Under a mower's control panel, a circuit board sits in a shallow box whose lower edge must be sealed against splashed water. The edge is about 2 mm wide and follows a rectangle of 198 x 94 mm with 8 mm corner radii, measured over its outside. A cover with a flat flange, 3 mm to each side of that line, is screwed on from below. Six round bosses, 7.7 mm across and with their centres 55 mm from the long centre line, stop the flange 1 mm short of the edge. Design the seal for that gap; it has to make up for some warp in both mouldings, and survive being opened for repair.

Two large mouldings never meet quite flat, so the seal should be soft and thick against the 1 mm gap. I use closed-cell foam sheet of 1.5 mm; open cells, squeezed this little, would soak up water and pass it on. The screw bosses stop the cover, so the foam is squeezed by a third however hard the screws are driven.

The ring is 5.5 mm wide. It reaches 3 mm inside the 198 x 94 line and 2.5 outside, so the 2 mm edge always presses on foam, even if the ring is laid 1 mm off. It lies wholly on the cover's flange.

Its outer edge runs 49.5 mm from the centre line, about 1.6 mm short of the bosses. The screws therefore stay outside the sealed space, and the foam needs no holes for them. A closed ring with round corners is cut in one stroke from sheet, with no joint that could leak.

The model, in CadQuery:

```python
"""Display gasket, drawn unsqueezed and in the mower's coordinates: z points up, the cover's flange lies at z = 212, and the middle of the ring at x = 2, y = 0."""

import cadquery as cq

DISPLAY_BOX_X = (-97, 101)
DISPLAY_BOX_HALF = 47
DISPLAY_BOX_R = 8
DISPLAY_BOX_Z = 213

DISPLAY_COVER_Z = DISPLAY_BOX_Z - 1  # the top of its flange; the gasket lies between
GASKET_T, GASKET_EDGES = 1.5, (2.5, -3)


def span(xs, half, radius, grow):
    """A rounded block as thick as the gasket, its outline offset by grow."""
    return (
        cq.Workplane("XY", origin=(sum(xs) / 2, 0, DISPLAY_COVER_Z))
        .rect(xs[1] - xs[0] + 2 * grow, 2 * (half + grow))
        .extrude(GASKET_T)
        .edges("|Z")
        .fillet(radius + grow)
    )


gasket = span(DISPLAY_BOX_X, DISPLAY_BOX_HALF, DISPLAY_BOX_R, GASKET_EDGES[0]).cut(
    span(DISPLAY_BOX_X, DISPLAY_BOX_HALF, DISPLAY_BOX_R, GASKET_EDGES[1])
)

result = gasket
```
